This bracket holds the tops of two arm hinge pins in a folding drone, and houses the detents that keep the arms open or shut. Take the midpoint between the pins, level with the arms' undersides, as datum (mm).

The pins stand at (±30, 0). Their tips are 3.53 across and run from z 7.1 to 9.2. Each arm's hub, 5 in radius, turns below z 7.0, and motor wires pass under z 1.85. At z 5 a cam, 3.7 square, pushes at each hub from the middle of the body. Its back lies 14.5 from the pin's axis. Behind it sits a spring, 3.4 across and 12 long, which pushes with 20 N. The cam has a slot, 1.7 wide, from 5.8 to 8.8 off the axis, so that it can be kept in before the arm is there. Hull posts for 1.7 screws end at (±26.5, −8.2), z 7.1. The front and the rear arms take the same bracket. At the rear, posts of the top shell end on the screw eyes at z 8.6, and the battery tray lies over the bracket from z 8.7 up, between x −20.2 and 20.2.

A hard landing puts 180 N sideways on a pin's tip. We need 100,000 a year.

The landing force decides the material. 180 N on a seat 3.5 mm across with 1.3 mm of full grip is 40 MPa, which suits PA6-GF30 better than an unfilled plastic. It is injection moulded, with a slide from each end for the spring bores.

A 1.5 mm plate joins both pins, and gussets tie each screw eye to the pin beside it, so the force takes a short way into the hull. Under the plate, two square bores of 3.7 mm hold spring and cam. They widen slightly toward the hinge, which lets the slides draw and the cam run free. The housings end 0.6 mm short of the turning hubs.

A post above each bore takes a small screw, which reaches into the cam's slot. Without it the spring would throw the cam out during assembly. The pin seats are moulded 0.6 mm small and reamed together in a jig, to match the hull's 60 mm pitch.

The part in CadQuery (millimetres):

```python
"""Hinge bracket."""

import math
import cadquery as cq

THIN = 1.0
PLATE = 1.2
DRAFT = 0.6
PIN_DRAFT = 0.8
SLOPE = math.tan(math.radians(DRAFT))
COVE_R = 0.6
BIG_HOLE = 1.9
SMALL_PILOT = 1.1
SMALL_BOSS = 3.1
HINGE_X = 30
PIN_TIP = 3.5
SEAT_LEAD_IN = 0.2
CAM_Z = 5
CAM_BACK = 14.5
KEEPER_X = 7.8
KEEPER_Z = 9.9
SPRING_FITTED = 12
SPRING_BORE = 3.7
BRACKET_Z, BRACKET_W, BRACKET_END, EAR_R = (1.85, 7.1, 8.6), 3.1, 5.6, 3.8
EYE_X, EYE_Y, EYE_R = 26.5, 8.2, 2.5  # the eyes by which the bracket is screwed down


def pairs(*points):
    """Each (x, y) and its mirror image."""
    return [(side * x, y) for x, y in points for side in (1, -1)]


def polar(radius, angle, about=(0, 0)):
    return about[0] + radius * math.cos(math.radians(angle)), about[1] + radius * math.sin(math.radians(angle))


def pegs(points, d, z0, z1, draft=DRAFT):
    """Drafted bosses or core pins from their root z0 to their tip z1, where they are d across."""
    root = d / 2 + abs(z1 - z0) * math.tan(math.radians(draft))
    peg = cq.Solid.makeCone(root, d / 2, abs(z1 - z0), cq.Vector(0, 0, z0), cq.Vector(0, 0, z1 - z0))
    return cq.Workplane("XY").pushPoints(points).eachpoint(lambda loc: peg.moved(loc))


def rib(x, y, z0, z1):
    """A drafted rib from its root z0 down to its tip z1, where it spans x and y."""
    more = 2 * (z0 - z1) * SLOPE
    return (
        cq.Workplane("back", origin=(sum(x) / 2, sum(y) / 2, z0))
        .rect(abs(x[1] - x[0]) + more, abs(y[1] - y[0]) + more)
        .extrude(z0 - z1, taper=DRAFT)
    )


def cam_pocket(reach):
    """The square bore for a spring and its cam, drafted toward the hinge."""
    start = HINGE_X - CAM_BACK - SPRING_FITTED
    wide = SPRING_BORE + 2 * (reach - start) * SLOPE
    inner = cq.Sketch().rect(SPRING_BORE, SPRING_BORE).vertices().fillet(COVE_R)
    outer = cq.Sketch().rect(wide, wide).vertices().fillet(COVE_R)
    return (
        cq.Workplane("YZ", origin=(start, 0, CAM_Z))
        .placeSketch(inner, outer.moved(cq.Location(cq.Vector(0, 0, reach - start))))
        .loft(ruled=True)
    )


seat_d = PIN_TIP

low, under, top = BRACKET_Z
closed = HINGE_X - CAM_BACK - SPRING_FITTED - PLATE

base = cq.Workplane("XY", origin=(0, 0, under))
eyes = base.pushPoints(pairs((EYE_X, -EYE_Y))).circle(EYE_R).extrude(top - under)

# gussets
corners = [
    (0, 0),
    (0, 0.5 - BRACKET_W),
    polar(EYE_R - 0.1, 255, (EYE_X, -EYE_Y)),
    polar(EYE_R - 0.1, -25, (EYE_X, -EYE_Y)),
    polar(EAR_R - 0.2, -25, (HINGE_X, 0)),
]
gusset = cq.Workplane("XY", origin=(0, 0, under)).polyline(corners).close().extrude(top - under)

bracket = (
    cq.Workplane("XY", origin=(0, 0, under))
    .slot2D(2 * HINGE_X + 2 * EAR_R, 2 * EAR_R)
    .extrude(top - under)
    .union(eyes)
    .union(gusset)
    .union(gusset.mirror("YZ"))
)

for side in (1, -1):
    bracket = bracket.union(
        rib((side * closed, side * (HINGE_X - BRACKET_END - 0.06)), (-BRACKET_W, BRACKET_W), under, low)
    )
bracket = (
    bracket.edges()
    .filter(
        lambda edge: abs(edge.Center().z - under) < 0.01
        and abs(edge.Center().y) < BRACKET_W + 0.1
        and abs(edge.Center().x) < HINGE_X / 2
    )
    .fillet(THIN / 2)
)
bracket = bracket.union(rib((-closed - 0.3, closed + 0.3), (-0.5, 0.5), under, under - 3))

bracket = (
    bracket.copyWorkplane(cq.Workplane("back", origin=(0, 0, under)))
    .pushPoints(pairs((EYE_X, -EYE_Y)))
    .hole(BIG_HOLE)
    .pushPoints(pairs((HINGE_X, 0)))
    .cskHole(seat_d, seat_d + 2 * SEAT_LEAD_IN, 90)
)

# holes for thread-forming screws, SMALL_PILOT across at half their depth, with their lead-in; they open into the cam's bore
keepers = pairs((HINGE_X - KEEPER_X, 0))
pilot_end = under - 0.5
pilot_tip = SMALL_PILOT - (KEEPER_Z - pilot_end) * math.tan(math.radians(PIN_DRAFT))
bracket = (
    bracket.union(pegs(keepers, SMALL_BOSS, top - 0.1, KEEPER_Z))
    .cut(pegs(keepers, pilot_tip, KEEPER_Z, pilot_end, PIN_DRAFT))
    .cut(pegs(keepers, SMALL_PILOT, KEEPER_Z, KEEPER_Z - 0.25, 45))
)

pocket = cam_pocket(HINGE_X - BRACKET_END + 0.5)
result = bracket.cut(pocket).cut(pocket.mirror("YZ"))
```
